A user resets the pointer of a meter to zero by turning this button with a 4 x 0.8 mm screwdriver. It sits in the clear cover and drives a lever inside.

Datum: the button's axis, with z 0 at the seat in the cover and z negative inward. The cover has a recess 7.6 mm wide and 1.6 mm deep for the head, then a 5.65 mm hole through a wall 2.95 mm long. The lever lies at z -5.0 to -5.3. It turns about an axis 6 mm from the button's, and has a slot 2.8 mm wide and 5 mm long, centred on the button's axis, that points at the lever's axis. The button must swing it about 6° each way.

The button is pushed in from outside and must stay there. The cover goes on blind, with button and lever each at any setting. The loads are only fingertip ones. 100,000 a year, without separate fasteners.

Acetal suits a snap that also has to turn, and one moulding can do the whole job. An eccentric pin converts the turn: 0.65 mm off centre at a lever arm of 6 mm would give asin(0.65/6) = 6.2° each way without play. The pin is 2.6 mm thick, so it has 0.2 mm of play in the slot. Half of that is lost each way, which would leave asin(0.55/6) = 5.3°, and the button's 0.12 mm of side play in its hole could cut this to 4.1°, which is 1.9° short of the 6° needed. The pin therefore stands 0.85 mm off centre, which gives asin(0.63/6) = 6.0° with all play taken up and sweeps 4.3 mm of the slot's length.

For blind assembly the pin ends in a cone with a 0.2 mm tip, which leans in to the button's axis. The slot is 1.4 mm wide on each side. With button and lever turned opposite ways, a tip in line with the pin would be 0.85 + 0.75 = 1.6 mm off the slot's middle, and land on the lever. On the button's axis, the tip is at most 0.75 + 0.12 = 0.87 mm off the slot's middle, and enters at any setting.

Two legs with barbs hold the button in. Each barb overlaps the hole by about 0.36 mm. A leg is 0.75 mm thick, and its round outside lies 0.45 mm from its neutral axis. Bent so far over 3.2 mm, it strains by 3 x 0.45 x 0.36 / 3.2² = 4.7%, which acetal stands once. Slits separate the legs from the pin.

The head is 7 mm across, with a slot of 1 x 4.5 mm for the blade. Two slides in the mould form the room behind the barbs.

The part in FreeCAD (millimetres):

```python
"""Zero button."""

from math import radians, sqrt, tan

import FreeCAD as App
import Part
from FreeCAD import Vector

DRAFT = 0.6
BUTTON_D = 7
SHANK_R = 2.7
SHANK_L = 3.2
BARB = 0.45
SLIT_X = 1.35
SLIT_W = 1.2
ECCENTRIC, PIN_D, PIN_L, CONE_L, CONE_TIP = 0.85, 2.6, 5.6, 1.7, 0.2  # the cone leads the pin into the lever's slot

Z = Vector(0, 0, 1)


def turned(*profile, arc=360):
    """A body of revolution about z, from (r, z) points."""
    points = [Vector(r, 0, z) for r, z in profile]
    return Part.Face(Part.makePolygon(points + points[:1])).revolve(Vector(), Z, arc)


end = -SHANK_L - 1

# two barbed legs and the eccentric pin
button = turned((0, 0), (SHANK_R, 0), (SHANK_R + end * tan(radians(DRAFT)), end), (0, end))
half = SLIT_W / 2
half_top = half + end * tan(radians(DRAFT))
for x in (-SLIT_X, SLIT_X):
    corners = [(x - half, end), (x + half, end), (x + half_top, 0), (x - half_top, 0), (x - half, end)]
    outline = Part.makePolygon([Vector(px, -BUTTON_D / 2, pz) for px, pz in corners])
    button = button.cut(Part.Face(outline).extrude(Vector(0, BUTTON_D, 0)))

barb = turned(
    (SHANK_R - 0.3, end),
    (SHANK_R - 0.1, end),
    (SHANK_R + BARB, -SHANK_L - 0.2),
    (SHANK_R + BARB, -SHANK_L),
    (SHANK_R - 0.3, -SHANK_L),
    arc=50,
)
for turn in (-25, 155):
    button = button.fuse(barb.rotated(Vector(), Z, turn))

pin = turned(
    (0, 0),
    (PIN_D / 2 + 0.05, 0),
    (PIN_D / 2, -PIN_L),
    (0, -PIN_L),
)
button = button.fuse(pin.translated(Vector(0, -ECCENTRIC, 0)))

# the cone's tip is on the button's axis, and so finds the slot at any setting
cone = Part.makeLoft(
    [
        Part.Wire(Part.makeCircle(PIN_D / 2, Vector(0, -ECCENTRIC, -PIN_L))),
        Part.Wire(Part.makeCircle(CONE_TIP / 2, Vector(0, 0, -PIN_L - CONE_L))),
    ],
    True,
)
button = button.fuse(cone)

rim_r = BUTTON_D / 2 - 0.05
crown_h = 2.2 - 1.7
crown_r = (rim_r**2 + crown_h**2) / (2 * crown_h)  # level at the middle
top = Vector(0, 0, 2.2)
middle = Vector(rim_r / 2, 0, 2.2 - crown_r + sqrt(crown_r**2 - (rim_r / 2) ** 2))
rim = Vector(rim_r, 0, 1.7)
crown = Part.Arc(top, middle, rim).toShape()
sides = Part.makePolygon([rim, Vector(BUTTON_D / 2, 0, 0), Vector(0, 0, 0), top])
head = Part.Face(Part.Wire([crown] + sides.Edges)).revolve(Vector(), Z, 360)
button = button.fuse(head)

# for an ISO 2380 blade, 0.8 x 4
blade_slot = Part.makeBox(1, 4.5, 2, Vector(-0.5, -2.25, 1))
result = button.cut(blade_slot).removeSplitter()
Part.show(result)
```
